- The shaft carries an induction motor's rotor and drives a small oil pump directly. It all runs in oil.
- Datum: the motor-side face of the front bearing. Positive is toward the pump.
- Two 608 bearings (8 x 22 x 7 mm), with 86.5 mm between their facing sides.
- Rotor: 10 mm bore, 66 mm long, from -11 to -77 mm. It must not slip.
- Pump housing: 8 mm bore from 7.5 to 16 mm. Pump rotor from 16 to 21 mm, its 8 mm hole closed by a flat 3.05 mm from the centre.
- A fixed plate stands at 21 mm and must not be touched.
- 1,400 rpm; 0.7 N m rated, 0.95 peak. Oil pressure pushes the pump rotor sideways with up to 470 N.
- 20,000 a year.

Torque is no problem here: 0.95 N m makes under 10 MPa in an 8 mm shaft. The side push matters more. If the front bearing alone held it, 15 mm away, the bending stress would be 470 x 15 / 50.3 = 140 MPa. C45 bears that, and the pump housing's bore takes part of it.

The middle is 10.03 mm thick, a press fit in the rotor, and 86.5 mm long, so its ends are the shoulders for both bearings. The bearing seats are 8.005 mm. Beyond the front one the shaft drops to 7.95 mm, to run in the housing and enter the pump rotor.

It ends at 20.2 mm, 0.8 mm short of the plate. A flat 3 mm from the axis, over the last 6 mm, drives the pump rotor with a little play.

Both thinner ends are cold extruded from wire, which saves turning them down. Extrusion leaves a cone at each step, so both bearing shoulders are turned square. Then the flat is milled and the seats are ground.

CAD program (CadQuery, mm):

```python
"""Motor shaft. Z is 0 on its rear end and rises toward the pump; the brief's datum is at Z = 94."""

import cadquery as cq

PLAY = 0.05
LEAD = 0.5
PUMP_BODY_T = 12
STACK_L = 66
SHIELD_H = 20
SHIELD_LIP = 2
BEARING_W = 7
SHAFT_D = 8
SHAFT_BODY_D = 10
SHAFT_FLAT = 3
SHAFT_FLAT_L = 6
WAVE_T, SHAFT_END_PLAY = 1.5, 0.8  # the rear bearing's wave washer as fitted; gap at the port plate
PRESS = 0.03
MOTOR_L = 2 * SHIELD_H + STACK_L
SHAFT_NOSE_L = PUMP_BODY_T + SHIELD_LIP + BEARING_W - SHAFT_END_PLAY
SHAFT_BODY_L = MOTOR_L - 2 * (SHIELD_LIP + BEARING_W) - WAVE_T
SHAFT_TAIL_L = BEARING_W + LEAD
SHAFT_L = SHAFT_TAIL_L + SHAFT_BODY_L + SHAFT_NOSE_L


def chamfered(d, z0, z1, c=LEAD):
    """Contour of a round with both ends broken; a negative c gives a bore's."""
    return [(d - 2 * c, z0), (d, z0 + abs(c)), (d, z1 - abs(c)), (d - 2 * c, z1)]


SHAFT_SHOULDER = SHAFT_TAIL_L + SHAFT_BODY_L
SHAFT_JOURNAL_AT = SHAFT_SHOULDER + BEARING_W - LEAD
SHAFT_SEAT_D = SHAFT_D + 0.005  # k5 under the 608 bearings
MOTOR_SHAFT = [(SHAFT_D - 1, 0), (SHAFT_SEAT_D, LEAD), (SHAFT_SEAT_D, SHAFT_TAIL_L), *chamfered(SHAFT_BODY_D + PRESS, SHAFT_TAIL_L, SHAFT_SHOULDER, 0.3),
               (SHAFT_SEAT_D, SHAFT_SHOULDER), (SHAFT_SEAT_D, SHAFT_JOURNAL_AT), *chamfered(SHAFT_D - PLAY, SHAFT_JOURNAL_AT, SHAFT_L)[1:]]

shaft = (
    cq.Workplane("XZ")
    .polyline([(0, 0), *[(d / 2, z) for d, z in MOTOR_SHAFT], (0, SHAFT_L)])
    .close()
    .revolve(360, (0, 0), (0, 1))
)

# drives the inner rotor
flat = (
    cq.Workplane("XY")
    .box(SHAFT_D, 2 * SHAFT_D, SHAFT_FLAT_L, centered=(True, True, False))
    .translate((SHAFT_FLAT + SHAFT_D / 2, 0, SHAFT_L - SHAFT_FLAT_L))
)

result = shaft.cut(flat)
```
